Three wheeled legs centre the front of a pipe blaster, and this part joins them to its drive housing. From the tool's axis, the housing offers a 40 mm round pilot, 7.35 mm tall, on a flat boss 72 mm across, with three M6 threads on a 30 mm radius. The legs' hinge axes are parallel to the tool's, 56 mm out and 120° apart; each M6 thread lies 17° round from a hinge. An M8 bolt clamps a 30 mm round lug against the back at each hinge. The leg's sleeve swings beside the part and comes within 20.3 mm of the hinge axis. If a wheel snags, 200 N acts along the tool at a point 408 mm out along the hinge's radius and 146 mm to the side. Everything must pass a 200 mm bore, among flying grit. Volume is 120 a year.

A flat triangle with rounded corners is the least plate that joins three hinges to a central boss. The corners are arcs of 19.5 mm about the hinge axes, so each sleeve swings past with the same 0.8 mm gap through 120°; two or three degrees further, the plate's straight side stops it. The farthest point is 75.5 mm from the axis, well inside the pipe.

The snag sets the thickness. At the lug's inner edge, 41 mm from the axis, the plate is 62 mm wide and the moment is 200 × (408 − 41) = 73 Nm. In 6.35 mm that bends it to 6 × 73,000/(62 × 6.35²) = 175 MPa, and the sideways offset adds a little twist. S355 carries this with margin.

Everything is a through profile, so one laser cut makes it: a 40.3 mm centre hole on the pilot, three of 6.6 and three of 8.3 mm. Paint keeps off rust, but the hinge faces are masked, because the lugs hold by friction.

The part in build123d (millimetres):

```python
"""Front plate."""

from math import cos, radians, sin
from build123d import *

CLEAR = {3: 3.4, 4: 4.5, 5: 5.5, 6: 6.6}  # clearance holes
PLATE_T = 6.35
PLATE_INRADIUS, CORNER_R = 47.5, 19.5
PIN_RADIUS = 2 * (PLATE_INRADIUS - CORNER_R)
PIN_HOLE = 8.3
PLATE_BOLT_R = 30
PLATE_BOLT_ANGLES = (60, 180, 300)  # from the drive's motor, which lies 77 degrees round from a hinge
MOTOR_FROM_CORNER = 77
PILOT_D = 40
PILOT_PLAY = 0.3  # in the plates' cut holes


def circle_of(radius, angles):
    return [(radius * cos(radians(a)), radius * sin(radians(a))) for a in angles]


PINS = circle_of(PIN_RADIUS, (0, 120, 240))
FRONT_PLATE_BOLTS = circle_of(PLATE_BOLT_R, [MOTOR_FROM_CORNER + a for a in PLATE_BOLT_ANGLES])


def plate(centre_hole):
    with BuildPart() as part:
        with BuildSketch() as outline:
            RegularPolygon(PLATE_INRADIUS, 3, major_radius=False)
            fillet(outline.vertices(), CORNER_R)
        extrude(amount=PLATE_T)
        Hole(centre_hole / 2)
        with Locations(PINS):
            Hole(PIN_HOLE / 2)
    return part.part


with BuildPart() as part:
    add(plate(PILOT_D + PILOT_PLAY))
    with Locations(FRONT_PLATE_BOLTS):
        Hole(CLEAR[6] / 2)

result = part.part
```
